Turns a robot's head from a small servo, one to one. Heights are from the lower face of the mating gear.

- Mating gear: acetal, 30 teeth, module 0.8, 20° pressure angle, 6 mm wide, axis 24 mm away. Together the two may leave 0.1 mm of play at the pitch circle, shared equally.
- Servo shaft: 21-tooth spline, 4.8 mm across, ending at 2.5 mm height, with an M2 thread inside. The screw is M2 × 4, its head 4 mm across and 1.6 high.
- A fixed housing lies above, at 8.5 mm.
- Torque: 0.18 N m at stall, both ways.
- It runs dry and quietly in a living room. 50 a year.

One to one with a 30-tooth mate on 24 mm centres gives 30 teeth of module 0.8. At stall the teeth carry 0.18/0.012 = 15 N; over 6 mm of width that is about 9 MPa at the root, easy for acetal or nylon. But the mate is acetal, and acetal that runs dry on acetal wears fast and tends to squeak, so this gear is made of nylon 66, which runs dry and quietly on acetal. Each tooth is 0.05 mm thinner than nominal, its half of the play. In room air nylon grows by about 0.6%: 0.07 mm at the pitch radius and 0.01 mm in a tooth's thickness. That takes 2 × 0.07 × tan 20° + 0.01 = 0.06 mm of the 0.1 mm of play, so the teeth still run free.

The blank is turned, then the spline's socket is broached 2.5 mm deep. The teeth are hobbed on that socket, so that they run true to the shaft. The spline's teeth see about 8 MPa. A 1.2 mm web over the socket takes the M2 screw. Above it a 6 mm well, 2.3 deep, sinks the head 0.7 mm below the gear's face, well clear of the housing.

CAD program (FreeCAD, mm):

```python
"""Drive gear, of nylon 66, to run dry on its acetal mate. Sits on the servo's 21-tooth spline, in the place of a horn."""

import math
import FreeCAD as App
import Part
from FreeCAD import Vector

CLEAR = {2: 2.3, 2.2: 2.5, 2.5: 2.7, 2.9: 3.2, 3: 3.4}  # screw: its clearance hole
SPLINE_D = 4.8
SPLINE_TEETH = 21
SPLINE_GROOVE, SPLINE_GROOVE_W = 0.24, 0.3
HORN_SOCKET, HORN_WEB = 2.5, 1.2  # on the spline, and under the centre screw; the same in the drive gear
MODULE, TEETH, GEAR_W, BACKLASH = 0.8, 30, 6, 0.05  # both gears; together they leave the head 0.5 degrees of play
GEAR_WELL = 6
GEAR_CENTRES, GEAR_D = MODULE * TEETH, MODULE * (TEETH + 2)
HUB_CHAMFER = 0.3


def spline_points():
    """Round a socket for the servo's spline: a tooth for each of its grooves."""
    r, half = SPLINE_D / 2 + 0.01, SPLINE_GROOVE_W / 2 - 0.01
    tooth = [Vector(r, -half, 0), Vector(r - SPLINE_GROOVE + 0.03, 0, 0), Vector(r, half, 0)]
    return [App.Rotation(Vector(0, 0, 1), 360 * k / SPLINE_TEETH).multVec(p) for k in range(SPLINE_TEETH) for p in tooth]


def gear_outline():
    """Involute teeth, 20 degrees, the first on +x."""
    pitch, angle = GEAR_CENTRES / 2, math.radians(20)
    base, root, involute = pitch * math.cos(angle), pitch - 1.25 * MODULE, lambda a: math.tan(a) - a
    half = lambda r: (math.pi * MODULE / 2 - BACKLASH) / (2 * pitch) + involute(angle) - involute(math.acos(min(base / r, 1)))
    radii = [root, *(base + (GEAR_D / 2 - base) * k / 3 for k in range(4))]
    at = lambda r, a: Vector(r * math.cos(a), r * math.sin(a), 0)
    edges = []
    for middle in (math.tau * k / TEETH for k in range(TEETH)):
        rise, fall = ([at(r, middle + side * half(r)) for r in radii] for side in (-1, 1))
        rise_curve, fall_curve = Part.BSplineCurve(), Part.BSplineCurve()
        rise_curve.interpolate(rise)
        fall_curve.interpolate(fall)
        edges += [
            rise_curve.toShape(),
            Part.LineSegment(rise[-1], fall[-1]).toShape(),
            fall_curve.toShape(),
            Part.LineSegment(fall[0], at(root, middle + math.tau / TEETH - half(root))).toShape(),
        ]
    return Part.Face(Part.Wire(edges))


gear = gear_outline().extrude(Vector(0, 0, GEAR_W))

well_floor = HORN_SOCKET + HORN_WEB
gear = gear.cut(Part.makeCylinder(GEAR_WELL / 2, GEAR_W - well_floor, Vector(0, 0, well_floor)))
gear = gear.cut(Part.makeCylinder(CLEAR[2] / 2, GEAR_W))

points = spline_points()
socket = Part.Face(Part.makePolygon(points + [points[0]])).extrude(Vector(0, 0, HORN_SOCKET))
gear = gear.cut(socket)
gear = gear.cut(Part.makeCone(SPLINE_D / 2 + HUB_CHAMFER, 0, SPLINE_D / 2 + HUB_CHAMFER))

result = gear
Part.show(result)
```
